Along the front of a reactor's upper yoke, one part has to clamp the sheets, take a lifting hook near one end with 140 N upwards, and carry a small terminal block. Tie straps 1 mm thick lie between it and the yoke. Two M8 clamp bolts in 10 mm insulating tubes cross it at ±80 mm from its middle and 23 mm below its top face, while coil formers rise to 41 mm below that face; the block has a base 21 mm wide and 20 mm deep, a central 2.9 mm tapping screw and a 2.5 mm locating peg 8 mm to one side. The air is dry and warm, and 6,000 are needed a year.

An angle gives both a clamping web and a shelf on top. I blank, pierce and bend it from 2 mm galvanised strip, 240 mm long. The 39 mm web ends 2 mm above the coil formers. The shelf reaches 19.5 mm from the web's back, nearly the full depth of the terminal block, which overhangs by 1 mm.

The tapping screw cuts its thread in a 2.4 mm hole. A 2.7 mm hole takes the peg and stops the block turning on its single screw.

The 6 mm lifting hole is 90 mm from the middle, close to a clamp bolt, and 12.5 mm out. Its lever to the web's face is 10.5 mm, so 140 N gives 1,470 Nmm. If 25 mm of the shelf shares that, the stress is 1,470/(25 x 2²/6) = 88 MPa, which mild steel bears.

CAD program (build123d, mm):

```python
"""Front top rail, drawn upside down: the shelf's top face is on z = 0 and the web rises from it.

To fit it, turn it half round about y; its -x end is then on the right, seen from the front.
"""

from build123d import *

LIMB_PITCH = 80
STACK = 51
YOKE_H = 40
YOKE_LIFT = 3
BLOCKS, BLOCK_H = 3, 31  # blocks in a limb
GAP_T, BOND = 0.8, 0.05  # the gap plate under each block, and each film of epoxy
TRIM_T = 0.6
BLOCK_PITCH = BLOCK_H + GAP_T + 2 * BOND
LIMB_H = BLOCKS * BLOCK_PITCH - BOND
WINDOW_Z, WINDOW_H = YOKE_LIFT + YOKE_H, LIMB_H + TRIM_T
BOLT_Z = (WINDOW_Z - YOKE_H / 2, WINDOW_Z + WINDOW_H + YOKE_H / 2)
TUBE_D = 10
BOLT_HOLE = TUBE_D + 0.5  # in yokes, straps and rails
STRAP_T = 1
RAIL_L, RAIL_H, RAIL_T, BEND_R = 240, 39, 2, 2
RAIL_Y = STACK / 2 + STRAP_T
TOP_REACH, TOP_CORNER = 19.5, 8
LIFT_X, LIFT_Y, LIFT_D = 90, 39, 6
PILOT_D, PEG_HOLE = 2.4, 2.7  # for the terminal block's tapping screw and its peg
TB_Y = 37
PEG_X = 8


def angle_rail(reach, corner):
    """An angle with its web's back on y = 0 and its flange's outer face on z = 0."""
    with BuildPart() as rail:
        with BuildSketch(Plane.YZ) as section:
            Polygon((0, 0), (0, RAIL_H), (-RAIL_T, RAIL_H), (-RAIL_T, RAIL_T), (-reach, RAIL_T), (-reach, 0), align=None)
            fillet(section.vertices().sort_by_distance((-RAIL_T, RAIL_T))[0], BEND_R)
            fillet(section.vertices().sort_by_distance((0, 0))[0], BEND_R + RAIL_T)
        extrude(amount=RAIL_L / 2, both=True)
        fillet(rail.edges().filter_by(Axis.Z).group_by(Axis.Y)[0], corner)
        with Locations(Plane.XZ * Pos(0, BOLT_Z[0])), GridLocations(2 * LIMB_PITCH, 0, 2, 1):
            Hole(BOLT_HOLE / 2)
    return rail.part


def make_rear_top_rail():
    with BuildPart() as rail:
        add(angle_rail(TOP_REACH, TOP_CORNER))
        with Locations((-LIFT_X, RAIL_Y - LIFT_Y)):
            Hole(LIFT_D / 2)
    return rail.part


with BuildPart() as rail:
    add(make_rear_top_rail())
    with Locations((0, RAIL_Y - TB_Y)):
        Hole(PILOT_D / 2)
    with Locations((-PEG_X, RAIL_Y - TB_Y)):
        Hole(PEG_HOLE / 2)

result = rail.part
```
